- Stops a pair of battery blocks from rattling in a steel tray.
- Tray: 492 x 534 inside, walls 30 high but cut down to 14 for 150 mm on both 492 sides, with a 5 mm rubber mat on its floor.
- Blocks: two side by side on the mat, together 480 x 522, 44 kg, with 10 mm upright corners.
- A strap over the blocks and the mat's grip hold them; this part only takes up the play.
- It is glued into the tray before the blocks, which are lowered into it from above.
- Damp, cold, shaking over rough ground. Two per vehicle, 40 a year.

There are 6 mm between blocks and tray on every side, and the filling should press lightly without making the blocks hard to lower. A single closed ring does this with one piece to place, where four strips would each have to be lined up and glued. The glue keeps so slender a ring against the walls, out of the blocks' way as they come down.

It is closed-cell foam, which does not soak up water, cut from 10 mm sheet. The outside is 492 x 534, to the tray's walls. The window is 478 x 520, so the ring is 7 mm wide in a 6 mm gap and is squeezed by 1 mm all round. On the tray's 2 mm floor and the 5 mm mat its top lies at 17 mm, so where the walls are cut down to 14 they back only its lower 7 mm; that still takes up the play.

Ten millimetres of height is enough, since the strap and mat carry the real forces. It also keeps the rubbing short when a 22 kg block goes in. The window's corners have a 9 mm radius, to follow the blocks' 10.

The model, in CadQuery:

```python
"""Battery liner."""

import cadquery as cq

BLOCK_L = 522
BLOCK_W = 240
TRAY_T = 2
TRAY_PLAY = 12
TRAY_L, TRAY_W = [size + 2 * TRAY_T + TRAY_PLAY for size in (2 * BLOCK_W, BLOCK_L)]
LINER_T = 10
length = TRAY_L - 2 * TRAY_T
width = TRAY_W - 2 * TRAY_T
t = LINER_T
corner = 4
window_l, window_w, window_r = (2 * BLOCK_W - 2, BLOCK_L - 2, 9)

opening = cq.Workplane("XY").rect(window_l, window_w).extrude(t).edges("|Z").fillet(window_r)

flat = (
    cq.Workplane("XY")
    .rect(length, width)
    .extrude(t)
    .edges("|Z")
    .fillet(corner)
    .cut(opening)
)

result = flat
```
